Two of these fasten an 8 mm thick aluminium rail to the end blocks of an air slide, and each must also pass air between rail and block. That makes 3,000 a year.

Take the block's face as datum. In the rail, a 5.2 mm hole crosses a 3 mm air bore whose axis is 3.6 mm out. From the rail's outer face a counterbore, 7.3 mm in diameter and 2.3 mm deep, holds a bonded seal 0.5 mm thick and 7 mm across. Its rubber lip closes on a 5 mm diameter. In the rail's inner face a recess round the hole, 7.6 mm in diameter and 0.8 mm deep, holds an O-ring that seals rail to block. The block has an M5 × 0.8 thread 6.1 mm deep. In one block a 2 mm air passage enters that hole from the side, centred 5.8 mm deep, and must stay open; in the other, air leaves through the hole's end.

Nothing may stand out of the rail's outer face. Clamping force is 600 N; air is at up to 5.5 bar, proof 8.3.

A hollow bolt does both jobs. I turn it from free-cutting brass, drill, slot and nickel-plate it. The head is 7 mm across and 1.8 mm high, which with the 0.5 mm seal fills the counterbore flush.

Under the head, a plain 5 mm collar 0.9 mm long gives the seal's lip a smooth seat. Then a 3.8 mm neck leaves an annulus 0.7 mm wide in the rail's hole, so air reaches the 1.5 mm cross hole however the stud stops turning. A 2 mm bore leads from there to the tip.

The shank is 11 mm long and ends 4.8 mm inside the block, just at the edge of the side passage. The weakest section is the neck at the cross hole, about 5.34 mm²: 600 / 5.34 = 112 MPa.

The model, in build123d:

```python
"""Rail stud. A banjo bolt: air passes from the neck through a cross hole and out at the tip. z = 0 is under the head."""

import math
from build123d import *

PORT_M = 5
M5_CHAMFER = 0.5
BAR_W = 8
AIR_X = 3.6
BAR_BORE_DEPTH = 2.3
STUD_HEAD_D, STUD_HEAD_H, STUD_SLOT = 7, 1.8, (1, 0.9)
STUD_L, STUD_COLLAR, STUD_NECK, STUD_NECK_END, STUD_BORE, STUD_CROSS = 11, 0.9, 3.8, 5, 2, 1.5
GASKET_T = 0.5
ON_PLANE = (Align.CENTER, Align.CENTER, Align.MIN)
X = Vector(1, 0, 0)
Z = Vector(0, 0, 1)


def hole(at, way, d, depth, lead_in=0, slope=45):
    """Cuts a hole into the piece that is being built."""
    with Locations(Plane(at, z_dir=way)):
        Cylinder(d / 2, depth, align=ON_PLANE, mode=Mode.SUBTRACT)
        if lead_in:
            Cone(d / 2 + lead_in, d / 2, lead_in / math.tan(math.radians(slope)), align=ON_PLANE, mode=Mode.SUBTRACT)


def half_section(corners):
    """Half of a round piece's section, from (diameter, z) corners."""
    with BuildSketch(Plane.XZ) as section:
        Polygon(*[(d / 2, z) for d, z in corners], align=None)
    return section.sketch


def driver_slot(top, size):
    """Cuts a screwdriver slot (width, depth) along X."""
    with Locations((0, 0, top - size[1])):
        Box(10, size[0], size[1], align=ON_PLANE, mode=Mode.SUBTRACT)


STUD_SEAT_X = BAR_W - BAR_BORE_DEPTH + GASKET_T  # the underside of the head, from the block's side
STUD_CROSS_Z = AIR_X - STUD_SEAT_X

c = M5_CHAMFER
with BuildPart() as stud:
    revolve(half_section([(0, -STUD_L), (PORT_M - 2 * c, -STUD_L), (PORT_M, c - STUD_L), (PORT_M, -STUD_NECK_END), (STUD_NECK, -STUD_NECK_END), (STUD_NECK, -STUD_COLLAR),
                          (PORT_M, -STUD_COLLAR), (PORT_M, 0), (STUD_HEAD_D, 0), (STUD_HEAD_D, STUD_HEAD_H), (0, STUD_HEAD_H)]), Axis.Z)
    hole((0, 0, -STUD_L), Z, STUD_BORE, STUD_L + STUD_CROSS_Z + STUD_CROSS / 2)
    hole((-PORT_M, 0, STUD_CROSS_Z), X, STUD_CROSS, 2 * PORT_M)
    driver_slot(STUD_HEAD_H, STUD_SLOT)

result = stud.part
```
